The rod links a 16 mm air piston to a floating coupling and moves 20 mm at up to 0.8 m/s. At the rear it holds a disc, 1.5 mm thick with a 4 mm bore, against the piston, which has a blind M4 thread 8.8 mm deep. At the front an M4 collar, 8.65 mm long overall and countersunk to 4.2 mm, seats with its rear face 34.6 mm ahead of the disc; a 5 mm thick M4 nut locks against it, and the rod must end below that nut's 1.2 mm driver slot. Between them it runs in a 6.05 mm polymer bush and a seal whose free lip is 5.6 mm, both fitted over the front end. Air at 10 bar pushes it with 201 N and pulls it with 173 N. It needs holding against rotation while both ends are tightened. Yearly quantity: 4,000.

The seal decides the surface: stainless 303, turned at both ends, then ground centreless to 5.98 mm and polished. That leaves 0.07 mm in the bush.

The seal has to come over the front end, so everything there stays below its 5.6 mm lip: an M4 thread, then a 5 mm neck, then a 1 mm cone that opens the lip. The neck's front face is also the collar's shoulder. Outside the collar's countersink a ring from 4.2 to 5 mm bears, and 201 N on its 5.8 mm² is 35 MPa.

The whole pull passes the 3 mm thread reliefs, where it gives 173 / 7.1 = 24 MPa. At the rear a 3.97 mm pilot centres the disc. A 2 mm hexagon socket in the front tip holds the rod for tightening, so no tool touches the ground surface. The rod is 56 mm long.

The part in build123d (millimetres):

```python
"""Piston rod."""

from math import radians, tan
from typing import NamedTuple
from build123d import *

class Drilling(NamedTuple):
    """A drilled, tapped or reamed hole. Depths count from its mouth, to the end of the full diameter."""
    d: float
    depth: float
    mouth: float = 0  # diameter of the 90 degree countersink
    thread: float = 0
    pitch: float = 0
    thread_depth: float = 0
    point: float = 140  # the drill's angle; 180 leaves a flat floor

    @property
    def cone(self):
        return self.d / 2 / tan(radians(self.point / 2)) if self.point < 180 else 0


ROD_D = 6
YOKE_T = 10
COLLAR_T = 4
ROD_Z, ROD_PLAY = 1.6, 0.02  # the tip lies behind the floor of the nut's slot
ROD_THREAD = 4
ROD_RELIEF_D = 3
ROD_RELIEF_W = 1.2
ROD_SHOULDER = YOKE_T + COLLAR_T - ROD_Z
ROD_NECK_D, ROD_NECK_L, ROD_LEAD_L = 5, 1.1, 1  # the cone behind the neck leads the seal on
ROD_KEY, ROD_KEY_DEPTH, ROD_KEY_PILOT = 2, 2.2, Drilling(2.05, 2.8, 2.4)  # holds the rod while piston and collar go on
ROD_END, ROD_PILOT_D, ROD_L = 47, 3.97, 56
DISC_T = 1.5
FRONT = (0, 0, -1)


def polygon(points, plane=Plane.XY):
    with BuildSketch(plane) as sketch:
        with BuildLine():
            Polyline(*points, close=True)
        make_face()
    return sketch.sketch


def turned(profile, mode=Mode.ADD):
    """Revolves (diameter, z) corners about Z."""
    return revolve(polygon([(d / 2, z) for d, z in profile], Plane.XZ), Axis.Z, mode=mode)


def drill(hole, points, normal, through=False):
    """Cuts a Drilling at each point of the face with that normal."""
    wide = hole.thread or hole.d
    profile = [(0, 0), (hole.mouth, 0), (wide, (wide - hole.mouth) / 2)] if hole.mouth else [(0, 0), (wide, 0)]
    if 0 < hole.thread_depth < hole.depth:
        profile += [(wide, -hole.thread_depth), (hole.d, -hole.thread_depth), (hole.d, -hole.depth)]
    else:
        profile += [(wide, -hole.depth)]
    cutter = turned([*profile, (0, -hole.depth - (0 if through else hole.cone))], Mode.PRIVATE)
    with Locations(*(Plane(point, z_dir=normal).location for point in points)):
        add(cutter, mode=Mode.SUBTRACT)


def hex_socket(across_flats, z, depth):
    """A key socket from the face at z; a negative depth goes down."""
    with BuildSketch(Plane.XY.offset(z)) as sketch:
        RegularPolygon(across_flats / 2, 6, major_radius=False)
    extrude(sketch.sketch, amount=depth, mode=Mode.SUBTRACT)


d, pilot_end, tip = ROD_D - ROD_PLAY, ROD_END + DISC_T, (ROD_THREAD - ROD_RELIEF_D) / 2
relief, neck_end, stub = ROD_SHOULDER - ROD_RELIEF_W, ROD_SHOULDER + ROD_NECK_L, pilot_end + ROD_RELIEF_W
with BuildPart() as rod:
    turned([(0, 0), (ROD_RELIEF_D, 0), (ROD_THREAD, tip), (ROD_THREAD, relief), (ROD_RELIEF_D, relief), (ROD_RELIEF_D, ROD_SHOULDER),
            (ROD_NECK_D, ROD_SHOULDER), (ROD_NECK_D, neck_end), (d, neck_end + ROD_LEAD_L), (d, ROD_END),
            (ROD_PILOT_D, ROD_END), (ROD_PILOT_D, pilot_end), (ROD_RELIEF_D, pilot_end), (ROD_RELIEF_D, stub),
            (ROD_THREAD, stub), (ROD_THREAD, ROD_L - tip), (ROD_RELIEF_D, ROD_L), (0, ROD_L)])
    drill(ROD_KEY_PILOT, [(0, 0, 0)], FRONT)
    hex_socket(ROD_KEY, 0, ROD_KEY_DEPTH)

result = rod.part
```
